This plate closes the motor end of a router's base and takes the thrust of the long-axis ball screw. 400 a year, dusty workshop.

Datum: the screw's axis, on the plate's inner face; x points to the motor, y across, z up.

- Screw: two angular contact bearings, 28 outside and 8 wide, back to back, outer faces 24 apart. Each stands 3 proud of the plate; the one on the motor's side centres the motor mount.
- Motor mount: four M5 screws on a 47.14 square.
- Two 20 mm guide shafts at y ±210, z 0, ending at x 5, with M6 threads in their ends.
- Table planks rest at z 47. Their twelve M4 screws come from above at x 9, every 40 from y -220 to 220.
- Side members: M5 screws from below at x 9, y ±196 and ±228, z -28. Their upright legs are 480 apart inside.
- Thrust: 2,150 N either way when the motor stalls.

Screw, shafts and motor must line up in this one piece, so it is milled from 6061-T6 flat bar and anodised with the seats masked.

The bearing stack of 24 mm less 3 proud at each end gives 18 mm of thickness. Two seats, each 5 deep, leave an 8 mm web between the bearings, with a 22 mm passage. The thrust is carried by that web and not by a press fit.

Between the shafts the plate is a beam of 420 mm. At 2,150 N the moment is 226 N m. Through the bearing seat, (75 - 28) x 18² / 6 = 2,540 mm³ gives 89 MPa. A 10 mm plate would see 288 MPa and yield.

The shafts sit in pilots 5 deep, which set their spacing. M6 screws in counterbores from behind pull them home. The threads for planks and side members lie in the top and bottom edges, on the middle of the thickness.

The part in build123d (millimetres):

```python
"""Rear plate."""

import math
from collections import namedtuple
from build123d import *

UP = (0, 0, 1)
DOWN = (0, 0, -1)
REAR = (1, 0, 0)
FRONT = (-1, 0, 0)
BOTH = (-1, 1)
LOW = (Align.CENTER, Align.CENTER, Align.MIN)
PITCH = {2: 0.4, 3: 0.5, 4: 0.7, 5: 0.8, 6: 1, 8: 1.25}
CLEARANCE = {3: 3.4, 4: 4.5, 5: 5.5, 6: 6.6, 8: 9}
COUNTERBORE = {4: 8, 5: 10, 6: 11}
SUNK_HEAD = 2.24  # times the thread
DRILL_POINT = 140
REAM_STOCK = 0.15
LEAD_IN = 0.5  # chamfer at the mouth of every seat
Holes = namedtuple("Holes", "kind points out d depth sink through", defaults=(0, False))


def plain(points, out, d, depth):
    return Holes("plain", points, out, d, depth, through=True)


def counterbored(points, out, m, depth, sink=None):
    return Holes("counterbored", points, out, m, depth, sink or m + 0.5, True)


def tapped(points, out, m, depth, through=False):
    return Holes("tapped", points, out, m, depth, through=through)


def bored(points, out, d, depth, through=False):
    return Holes("bored", points, out, d, depth, through=through)


def pilot_hole(holes):
    """Diameter and full depth of the drilling under a tapped or reamed hole."""
    if holes.kind == "tapped":
        return round(holes.d - PITCH[holes.d] + 0.01, 1), holes.depth + 3 * PITCH[holes.d]
    return round(holes.d - REAM_STOCK, 1), holes.depth + 1


def point_length(d):
    return d / 2 / math.tan(math.radians(DRILL_POINT / 2))


def square(pitch):
    return [(a * pitch / 2, b * pitch / 2) for a in BOTH for b in BOTH]


def row(count, pitch):
    return [(k - (count - 1) / 2) * pitch for k in range(count)]


MOTOR_PITCH = 47.14
Bearing = namedtuple("Bearing", "bore outside width")
B7001 = Bearing(12, 28, 8)
PRESS = 0.02
SLIP = 0.02
BEARING_PROUD, BEARING_SHOULDER = 3, 3  # two angular contact bearings, back to back on a web, locate each screw; the outer one centres the motor mount
Bush = namedtuple("Bush", "shaft outside length span groove")
LM20 = Bush(20, 32, 42, 30.5, 1.6)


def fixed_seats(size, point, out, thickness):
    """The passage through a plate's web, and the seats either side of it: first at the point on its inner face, then toward the motor."""
    far, back, seat = tuple(p - o * thickness for p, o in zip(point, out)), tuple(-o for o in out), (size.outside - PRESS, size.width - BEARING_PROUD)
    return [plain([point], out, size.outside - 2 * BEARING_SHOULDER, thickness), bored([point], out, *seat), bored([far], back, *seat)]


FOOT_H = 30
BASE_Z = FOOT_H
PLANK_PITCH = 80
PLANKS = 6
BED_W = PLANKS * PLANK_PITCH
SLOT_PITCH = 40
ANGLE_T = 5
PLATE_T, PLATE_H, PLATE_CORNER, PLATE_RELIEF = 18, 75, 4, 1
Y_AXIS_Z, Y_SHAFT_Y, SHAFT_PILOT = BASE_Z + 33, 210, 5
PLATE_LOW = BASE_Z + ANGLE_T - Y_AXIS_Z  # the end plates' origin lies on the screw
PLATE_TOP = PLATE_LOW + PLATE_H
FRAME_Y = BED_W / 2 + ANGLE_T
CORNER_INSETS = (17, 49)  # screws under the end plates, from the side member's back
PLATE_OUTLINE = [(-BED_W / 2 + PLATE_RELIEF, PLATE_LOW), (BED_W / 2 - PLATE_RELIEF, PLATE_LOW), (BED_W / 2, PLATE_LOW + PLATE_RELIEF),
                 (BED_W / 2, PLATE_TOP - PLATE_CORNER), (BED_W / 2 - PLATE_CORNER, PLATE_TOP), (PLATE_CORNER - BED_W / 2, PLATE_TOP),
                 (-BED_W / 2, PLATE_TOP - PLATE_CORNER), (-BED_W / 2, PLATE_LOW + PLATE_RELIEF)]
PLATE_BED_TAPS = tapped([(PLATE_T / 2, y, PLATE_TOP) for y in row(2 * PLANKS, SLOT_PITCH)], UP, 4, 11)
PLATE_CORNER_TAPS = tapped([(PLATE_T / 2, s * (FRAME_Y - i), PLATE_LOW) for s in BOTH for i in CORNER_INSETS], DOWN, 5, 12.5)
REAR_PILOTS = bored([(0, s * Y_SHAFT_Y, 0) for s in BOTH], FRONT, LM20.shaft + SLIP, SHAFT_PILOT)
REAR_BOLTS = counterbored([(PLATE_T, s * Y_SHAFT_Y, 0) for s in BOTH], REAR, 6, PLATE_T)
REAR_SEATS = fixed_seats(B7001, (0, 0, 0), FRONT, PLATE_T)
REAR_MOTOR_TAPS = tapped([(PLATE_T, a, b) for a, b in square(MOTOR_PITCH)], REAR, 5, PLATE_T, through=True)


def facing(point, out, across=None):
    return Location(Plane(point, x_dir=across, z_dir=out) if across else Plane(point, z_dir=out))


def sunk(point, out, depth):
    return Vector(point) - Vector(out) * depth


def drill(*patterns):
    """Cuts patterns of holes in the part that is being built."""
    for h in patterns:
        mouths = [facing(p, h.out) for p in h.points]
        if h.kind == "counterbored":
            with Locations(*mouths):
                CounterBoreHole(CLEARANCE[h.d] / 2, COUNTERBORE[h.d] / 2, h.sink, h.depth)
        elif h.kind == "countersunk":
            with Locations(*mouths):
                CounterSinkHole(CLEARANCE[h.d] / 2, SUNK_HEAD * h.d / 2, h.depth, 90)
        elif h.kind == "bored":
            with Locations(*mouths):
                Hole(h.d / 2, h.depth)
            for end in [mouths] + [[facing(sunk(p, h.out, h.depth), -Vector(h.out)) for p in h.points]] * h.through:
                with Locations(*end):
                    Cone(h.d / 2 - LEAD_IN, h.d / 2 + LEAD_IN, 2 * LEAD_IN, align=(Align.CENTER, Align.CENTER, Align.MAX), mode=Mode.SUBTRACT)
        else:
            with Locations(*mouths):
                Hole(h.d / 2, h.depth)
            if not h.through:
                d, depth = pilot_hole(h)
                with Locations(*mouths):
                    Hole(d / 2, depth)
                with Locations(*[facing(sunk(p, h.out, depth), -Vector(h.out)) for p in h.points]):
                    Cone(d / 2, 0, point_length(d), align=LOW, mode=Mode.SUBTRACT)


def end_plate(*patterns):
    with BuildPart() as plate:
        with BuildSketch(Plane.YZ):
            Polygon(*PLATE_OUTLINE, align=None)
        extrude(amount=PLATE_T)
        drill(*patterns, PLATE_BED_TAPS, PLATE_CORNER_TAPS)
    return plate.part


result = end_plate(*REAR_SEATS, REAR_PILOTS, REAR_BOLTS, REAR_MOTOR_TAPS)
```
